Each needle valve of a gas-cutting machine sits on a short tube that lets it be turned to any direction and then drawn tight. With heights from the mouth of the outlet below, that mouth is a 90-degree countersink from 9.5 mm to a 4.5 mm bore; the union nut, 13 mm inside its thread, has a web at 4 to 6 with a 10.2 mm hole, and the 14 mm wide valve body starts at 7 with a socket 10 mm in diameter and 6 deep. Oxygen reaches 7 bar, the test is at 10, and three valves per machine make 9,000 a year, some with left-handed nuts and some right-handed.

The tail carries no thread, so one piece serves left- and right-handed unions alike. It is turned from C360 brass.

Its lower end is a 90-degree cone that enters the countersink by 1.5 mm and seals on metal. Above the cone, a 12.6 mm collar passes inside the nut's 13 mm bore and ends at 4 mm, where the nut's web presses on it. The web's hole is 10.2 mm, so the nut bears on a ring of about 43 mm².

The neck is 9.9 mm in diameter and ends 13 mm up, at the floor of the valve's socket. The 0.05 mm gap all round is for silver braze, over 176 mm² below the neck's 0.35 mm chamfer. The nut has to be slipped on before brazing, because afterwards the collar and valve body trap it. The bore stays at 4.5 mm, like the outlet's.

CAD program (CadQuery, mm):

```python
"""Valve tail."""

import cadquery as cq

BRAZE_GAP = 0.1
MAST_TOP = 234
CONE_R = 4.75
NUT_FLOOR = 4
NIPPLE_D = 10
NIPPLE_SUNK = 6
GAS_BORE = 4.5
OUTLET_L = 19
MANIFOLD_TOP = 26
VALVE_Z = 296
VALVE_LOW = -16
OUTLET_Z = MAST_TOP + MANIFOLD_TOP - NIPPLE_SUNK + OUTLET_L


def turned(profile):
    """A profile of (radius, z) revolved about z."""
    return cq.Workplane("XZ").polyline(profile).close().revolve(360, (0, 0, 0), (0, 1, 0))


VALVE_SOCKET = VALVE_LOW + NIPPLE_SUNK
VALVE_TAIL_TOP, VALVE_TAIL_R = VALVE_Z + VALVE_SOCKET - OUTLET_Z, (NIPPLE_D - BRAZE_GAP) / 2
VALVE_TAIL = [
    (GAS_BORE / 2, -1.5),
    (CONE_R - 1.5, -1.5),
    (6.3, 6.3 - CONE_R),
    (6.3, NUT_FLOOR),
    (VALVE_TAIL_R, NUT_FLOOR),
    (VALVE_TAIL_R, VALVE_TAIL_TOP - 0.35),
    (VALVE_TAIL_R - 0.35, VALVE_TAIL_TOP),
    (GAS_BORE / 2, VALVE_TAIL_TOP),
]

result = turned(VALVE_TAIL)
```
